Pellets enter a 25 mm extruder screw through this block. It must stay cool, though a barrel at 300 °C hangs below it.

Datum: screw axis, underside; y to the rear.

- Barrel: 34 mm sleeve through the block; flange with four M10 screws on a 64 mm square. A 6 mm mica plate lies between flange and block, and keeps heat back.
- Heat shield on the underside: two M4 screws at x = ±20, y = 56.
- Bearing housing on top, at z = 100: M10 at x = -50 and 36, y = ±45; 6 mm dowels at x = -62 and 40, y = 0. Its spindle turns with its end at z = 100, and must not rub on the block.
- Side plates at x = -77 and 50, each with four M8 screws; carriage at y = 93.
- Hopper neck: 42 mm wide, front at y = 12.5; its underside slopes from y = 15, z = 13.5 to y = 76, z = 100.
- Melt pushes bearing housing and barrel apart with 9.8 kN.
- Heat: about 550 W, into 2 l/min of water. M12 x 1.5 fittings on the right at y = 35 and 58, z = 34.
- Ten a year.

The block has to carry heat away as well as load, so it is 6061 aluminium, faced on all six sides and bored.

Water runs once round the feed in straight 10.5 mm drillings at z = 34, with their open ends plugged. It enters at the rear, passes under the hopper's pocket with 5.7 mm of metal above it, goes round the front and comes back on the right. At 2 l/min, 550 W warms it by only 4 K.

A recess 44 mm across and 6 mm deep leaves air round the sleeve where it enters, so less heat crosses there.

The pocket is 43 mm wide, half a millimetre clear of the neck on each side. Its floor has two levels, 45 and 13 mm, as the neck slopes. A single deep pocket would cut into the rear water way.

The melt's push gives 2.5 kN to each M10 screw below. Above, the screw axis lies nearer the right-hand pair, which take 2.85 kN each; the left-hand pair take 2.05 kN each. Their threads are 18 mm deep below and 22 mm above.

The part in build123d (millimetres):

```python
"""Throat. Water runs round the barrel's feed sleeve, and also takes the heat of bearings and gearbox."""

from build123d import *

METRIC = {3: (0.5, 3.4, 5.5, 2.5, 6.5), 4: (0.7, 4.5, 7, 3, 8), 5: (0.8, 5.5, 8.5, 4, 9.5), 6: (1, 6.6, 10, 5, 11), 8: (1.25, 9, 13, 6, 14.5),
          10: (1.5, 11, 16, 8, 17.5), 12: (1.75, 13.5, 18, 10, 20), 16: (2, 17.5, 24, 14, 26), 24: (3, 26, 36, 19, 40)}
DRILL_POINT = 0.3  # height of a 118 degree point, in diameters
LEAD_IN = 0.5
BLOCK_25 = (48, 84, 36, 35, 8)
DOWEL = 6
DOWEL_LENGTH = 16
DOWEL_TIGHT = 5.97
BRIDGE_Y = -60
HEAD_Y = -205
CARRIAGE_T = 16
CARRIAGE_BACK = BRIDGE_Y - BLOCK_25[2] - HEAD_Y
CARRIAGE_FACE = CARRIAGE_BACK - CARRIAGE_T
LEFT_CHEEK, RIGHT_CHEEK = (-97, -77, -40, 158), (50, 66, -57, 100)  # from x, to x, front, top
LEFT_THROAT_SCREWS = [(y, z) for y in (-25, 55) for z in (18, 52)]
RIGHT_THROAT_SCREWS = [(y, z) for y in (-46, 46) for z in (12, 62)]
THROAT_FRONT, THROAT_H, AIR_GAP, SPINDLE_RECESS = -60, 100, (44, 6), (46, 2)  # front face, height; diameter and depth of the air gap round the sleeve and of the recess under the spindle
FEED_W, FEED_R, FEED_FRONT, FEED_STEPS = 43, 10, 12, ((87, 45), (48, 13))  # the pocket for the hopper's neck: each step's rear and floor
WATER_BORE, WATER_Z, WATER_X, WATER_FRONT, WATER_PORTS, WATER_THREAD = 10.5, 34, 39, -42, (58, 35), (12, 1.5, 10)  # in, once round the feed, and out
HOUSING_SCREWS = [(x, y) for x in (-50, 36) for y in (-45, 45)]
HOUSING_DOWELS = [(-62, 0), (40, 0)]
BARREL_BOLTS = 64
SLEEVE_D = 34
SHIELD_HOLES = [(-20, 56), (20, 56)]


def on_x(x, points, way=1):
    """Seats at (y, z) on a face that looks along x."""
    return [Location(Plane((x, y, z), z_dir=(way, 0, 0))) for y, z in points]


def on_y(y, points, way=1):
    """Seats at (x, z) on a face that looks along y."""
    return [Location(Plane((x, y, z), z_dir=(0, way, 0))) for x, z in points]


def on_z(z, points, way=1):
    """Seats at (x, y) on a face that looks along z."""
    return [Location(Plane((x, y, z), z_dir=(0, 0, way))) for x, y in points]


def square(pitch, *centres):
    return [(u + i * pitch / 2, v + j * pitch / 2) for u, v in centres or [(0, 0)] for i in (-1, 1) for j in (-1, 1)]


def block(x0, x1, y0, y1, z0, z1, mode=Mode.ADD):
    with Locations((x0, y0, z0)):
        Box(x1 - x0, y1 - y0, z1 - z0, align=Align.MIN, mode=mode)


def bore(seats, diameter, depth):
    with Locations(*seats):
        Cylinder(diameter / 2, depth, align=(Align.CENTER, Align.CENTER, Align.MAX), mode=Mode.SUBTRACT)


def cone(seats, diameter, depth):
    with Locations(*seats):
        Cone(0, diameter / 2, depth, align=(Align.CENTER, Align.CENTER, Align.MAX), mode=Mode.SUBTRACT)


def drilled(seats, diameter, depth):
    """A blind hole that ends in the drill's point."""
    bore(seats, diameter, depth)
    cone([seat * Pos(Z=-depth) for seat in seats], diameter, DRILL_POINT * diameter)


def tapped(seats, size, depth):
    """A blind thread, drilled three pitches deeper."""
    pitch = METRIC[size][0]
    drilled(seats, round(size - pitch + 0.01, 1), depth + 3 * pitch)
    bore(seats, size, depth)


def dowelled(seats, diameter, depth):
    """A blind reamed hole, drilled a little deeper."""
    drilled(seats, DOWEL - 0.2, depth + 2)
    bore(seats, diameter, depth)


def lead_in(seats, diameter):
    with Locations(*seats):
        Cone(diameter / 2 - LEAD_IN, diameter / 2 + LEAD_IN, 2 * LEAD_IN, align=(Align.CENTER, Align.CENTER, Align.MAX), mode=Mode.SUBTRACT)


CHEEK_WATER = [(y, WATER_Z) for y in WATER_PORTS]
WATER_PLUGS = on_y(THROAT_FRONT, [(-WATER_X, WATER_Z), (WATER_X, WATER_Z)], -1) + on_x(LEFT_CHEEK[1], [(WATER_FRONT, WATER_Z)], -1)
WATER_FITTINGS = on_x(RIGHT_CHEEK[0], CHEEK_WATER)
WATER_DEPTHS = [*(y - THROAT_FRONT for y in WATER_PORTS), WATER_X - LEFT_CHEEK[1], RIGHT_CHEEK[0] + WATER_X, RIGHT_CHEEK[0] - WATER_X + 3]


def feed_pocket(rear, floor, play=0):
    with BuildSketch(Plane.XY.offset(floor)) as sketch:
        with Locations((0, FEED_FRONT + play)):
            RectangleRounded(FEED_W - 2 * play, rear - FEED_FRONT, FEED_R - play, align=(Align.CENTER, Align.MIN))
    return sketch.sketch


x0, x1, top, under = LEFT_CHEEK[1], RIGHT_CHEEK[0], on_z(THROAT_H, [(0, 0)]), on_z(0, [(0, 0)], -1)
with BuildPart() as throat:
    block(x0, x1, THROAT_FRONT, CARRIAGE_FACE, 0, THROAT_H)
    bore(top, SLEEVE_D, THROAT_H)
    bore(top, *SPINDLE_RECESS)
    bore(under, *AIR_GAP)
    lead_in(on_z(AIR_GAP[1], [(0, 0)], -1), SLEEVE_D)
    for rear, floor in FEED_STEPS:
        extrude(feed_pocket(rear, floor), THROAT_H, mode=Mode.SUBTRACT)
    for mouth, depth in zip(WATER_PLUGS + WATER_FITTINGS, WATER_DEPTHS):
        drilled([mouth], WATER_BORE, depth)
        bore([mouth], WATER_THREAD[0], WATER_THREAD[2])  # M12 x 1.5
    tapped(on_z(0, square(BARREL_BOLTS), -1), 10, 18)
    tapped(on_z(0, SHIELD_HOLES, -1), 4, 9)
    tapped(on_z(THROAT_H, HOUSING_SCREWS), 10, 22)
    dowelled(on_z(THROAT_H, HOUSING_DOWELS), DOWEL_TIGHT, DOWEL_LENGTH / 2)
    tapped(on_x(x0, LEFT_THROAT_SCREWS, -1), 8, 20)
    tapped(on_x(x1, RIGHT_THROAT_SCREWS), 8, 20)

result = throat.part
```
